Background: light rods keep a robot's hand level. Three of the rod eyes turn on 608 bearings, each on a pin screwed to a plate. Something has to hold the bearing off that plate.

What it meets, measured from the plate's face:
- the pin, 7.98 mm in diameter, standing square on the plate;
- the bearing's inner ring, 8 mm bore and about 12.5 mm outside;
- the rod, whose 1 mm lip with an 18 mm hole lies between bearing and plate. The rod turns and must clear the plate by at least 0.5 mm.

An M4 screw draws pin, bearing and this part against the plate with about 3 kN. The outer ring must stay free. Dry room, no maintenance. Three per robot, 600 a year.

A plain turned ring does it. Its length is 2 mm: 1 mm passes the rod's lip, and 1 mm is left as running gap.

The outside is 12 mm, so it presses only on the inner ring and stays 3 mm clear of the lip all round. The bore is 8.1 mm, which slips over the pin without play that matters, because the pin does the centring.

With 0.3 mm chamfers the end faces keep 43 mm², so 3 kN gives 70 MPa. 303 stainless bears that easily, turns cleanly and needs no plating. Both faces are cut square, since they set how true the bearing stands.

The model, in build123d:

```python
"""Rod ring."""

import math
from collections import namedtuple
from build123d import *

CLEARANCE = {3: 3.4, 4: 4.5, 5: 5.5, 6: 6.6}
COUNTERBORE = {3: 6, 4: 8, 5: 10}
SUNK_HEAD = {3: 6.72, 4: 8.96, 5: 11.2, 6: 13.44}  # ISO 10642
LEAD_IN = 0.3
DRILL_POINT = 118
Bearing = namedtuple("Bearing", "bore outside width")
Turned = namedtuple("Turned", "outside inside")  # steps of (diameter, length) along z
B608 = Bearing(8, 22, 7)
ROD_T = 8
ROD_GAP = 1
ROD_RING_L = ROD_GAP + ROD_T - B608.width
ROD_RING = Turned([(12, ROD_RING_L)], [(B608.bore + 0.1, ROD_RING_L)])


def spin(points, mode=Mode.ADD):
    """Revolves a half section of (radius, z) points about z."""
    with BuildSketch(Plane.XZ, mode=Mode.PRIVATE) as half:
        Polygon(*points, align=None)
    return revolve(half.sketch, Axis.Z, mode=mode)


def stepped(steps, way):
    """The (radius, z) line of a stepped outside (way 1) or bore (way -1), with a lead-in at each end and outer shoulder."""
    line, z = [], 0
    for k, (d, length) in enumerate(steps):
        start, end = (LEAD_IN * (length > 0.9 and (not 0 <= j < len(steps) or way > 0 and d > steps[j][0])) for j in (k - 1, k + 1))
        line += [(d / 2 - way * start, z)] * bool(start) + [(d / 2, z + start), (d / 2, z + length - end)] + [(d / 2 - way * end, z + length)] * bool(end)
        z += length
    return line


def turn(section):
    outside = stepped(section.outside, 1)
    inside = stepped(section.inside, -1) or [(0, 0), (0, outside[-1][1])]
    spin(outside + inside[::-1])


def drill_size(holes):
    """The drill that goes first: tap drill, clearance drill or the hole itself."""
    return {"tapped": round(holes.d - holes.pitch, 1), "countersunk": CLEARANCE.get(holes.d), "counterbored": CLEARANCE.get(holes.d),
            "reamed": round(holes.d - (0.2 if holes.d < 13 else 0.5), 1), "bored": holes.lip or holes.d}.get(holes.kind, holes.d)


def drill_depth(holes):
    """How deep a blind hole's drill goes at full diameter."""
    return holes.drilled or holes.depth + {"tapped": 3 * holes.pitch, "reamed": abs(holes.out[2])}.get(holes.kind, 0)


def hole_section(holes):
    r, first, deep = holes.d / 2, drill_size(holes) / 2, -holes.depth
    if holes.kind == "countersunk":
        wall = [(SUNK_HEAD[holes.d] / 2, 0), (first, first - SUNK_HEAD[holes.d] / 2), (first, deep)]
    elif holes.kind == "counterbored":
        wall = [(COUNTERBORE[holes.d] / 2, 0), (COUNTERBORE[holes.d] / 2, -holes.sunk), (first, -holes.sunk), (first, deep)]
    elif holes.kind == "bored":
        wall = [(r + LEAD_IN, 0), (r, -LEAD_IN)] + [(r, -holes.sunk), (first, -holes.sunk)] * bool(holes.sunk) + [(first, deep)]
    elif holes.kind == "reamed" and holes.d > 3.5:
        wall = [(r + LEAD_IN, 0), (r, -LEAD_IN), (r, deep)]
    else:
        wall = [(r, 0), (r, deep)]
    if not holes.blind:
        past = 0.6 * (holes.out[2] == 0)  # a cross hole runs out into a round bore
        return [(0, 0), *wall[:-1], (wall[-1][0], deep - past), (0, deep - past)]
    floor = -drill_depth(holes)
    return [(0, 0), *wall, *[(first, deep), (first, floor)] * (floor < deep), (0, floor - first / math.tan(math.radians(DRILL_POINT / 2)))]


def mouths(holes, lift=0.0):
    """A place at each hole, z pointing out of it."""
    return [Plane(origin=p, z_dir=holes.out).location * Pos(0, 0, lift) for p in holes.at]


def drill(*groups):
    for holes in groups:
        with BuildPart(mode=Mode.PRIVATE) as tool:
            spin(hole_section(holes))
        with Locations(*mouths(holes)):
            add(tool.part, mode=Mode.SUBTRACT)


def turned_piece(section, *holes):
    with BuildPart() as piece:
        turn(section)
        drill(*holes)
    return piece.part


result = turned_piece(ROD_RING)
```
